A 4 mm rubber blade wraps round the outside of the squeegee's curved rear wall. I need the strip that clamps it there evenly, and that a cleaner can take off to change the blade.

The wall's outer radius is 1,131 mm and its chord 994 mm; it stands from 34 to 76 mm above the floor. Fixings lie on one line 56 mm up, at -23°, -8°, 8° and 23° from the middle of the arc. The first three are M5 screws into the wall; the last is the M5 screw of a toggle latch that sits on the strip.

Assume 100 N of drag, spread along the blade and pushing it outward. Dirty water and detergent all day. 500 a year.

Wall plus rubber gives a radius of 1,135 mm, and the strip's inner face is rolled to exactly that. It then presses evenly without being forced to shape by its screws.

It is 304 stainless, 1.52 mm thick, because it lives in dirty water and gets handled. The widest gap between fixings is 16°, 317 mm. The drag of 0.1 N/mm acts at the floor, 38 mm below the strip's lower edge, and the blade's top bears on the wall about as far above that edge. So the edge takes about twice the drag, 0.2 N/mm. Over the gap the bending is about 0.2 x 317² / 10 = 2,000 N mm, or 166 MPa where a hole crosses the 37 mm high strip. 304 yields at about 210 MPa, so thin sheet is enough.

The strip stands from 38 to 75 mm, within the height of the wall, so it always has steel behind the rubber. The fixing line runs near its middle, which shares the pressure between top and bottom. Its ends finish level with the wall's ends.

The four holes are 5.5 mm. They are laser-cut in the flat blank, about 1,033 mm long, before rolling.

Square corners and raw edges in sheet this thin can cut the cleaner who takes the strip off. So the blank's four corners are rounded to 4 mm, and all its edges are deburred before rolling.

CAD program (CadQuery, mm):

```python
"""Rear band."""

import math
import cadquery as cq

GAUGE_16 = 1.52
BLADE_Y, BLADE_R = -350, 1135
BAND_LEVELS, WALL_HALF, BAND_SCREW_Z = (38, 75), 497, 56
REAR_SCREWS, LATCH_ANGLE = (-23, -8, 8), 23  # degrees along the arcs
BAND_CORNER = 4  # the band is taken off by hand; all edges of its blank are deburred too

REAR_CENTRE = BLADE_Y + BLADE_R


def on_arc(centre, radius, angle):
    """A place on an arc that bows to the rear."""
    a = math.radians(angle)
    return radius * math.sin(a), centre - radius * math.cos(a)


def bow(centre, outer, thickness, half_width, levels, d, angles, corner=0):
    """A strip rolled to an arc, with holes on its screw line and its corners rounded."""
    half = math.degrees(math.asin(half_width / outer))
    inner = outer - thickness
    piece = (
        cq.Workplane("XY", origin=(0, 0, levels[0]))
        .moveTo(*on_arc(centre, outer, -half))
        .threePointArc(on_arc(centre, outer, 0), on_arc(centre, outer, half))
        .lineTo(*on_arc(centre, inner, half))
        .threePointArc(on_arc(centre, inner, 0), on_arc(centre, inner, -half))
        .close()
        .extrude(levels[1] - levels[0])
    )
    if corner:  # only the edges through the sheet at its four corners are this short
        piece = piece.edges().filter(lambda edge: edge.Length() < 2 * thickness).fillet(corner)

    drill = (
        cq.Workplane("XZ", origin=(0, centre, BAND_SCREW_Z))
        .workplane(offset=inner - 2)
        .circle(d / 2)
        .extrude(thickness + 4)
    )
    for angle in angles:
        piece = piece.cut(drill.rotate((0, centre, 0), (0, centre, 1), angle))
    return piece


result = bow(REAR_CENTRE, BLADE_R + GAUGE_16, GAUGE_16, WALL_HALF + 2, BAND_LEVELS, 5.5,
             (*REAR_SCREWS, LATCH_ANGLE), corner=BAND_CORNER)
```
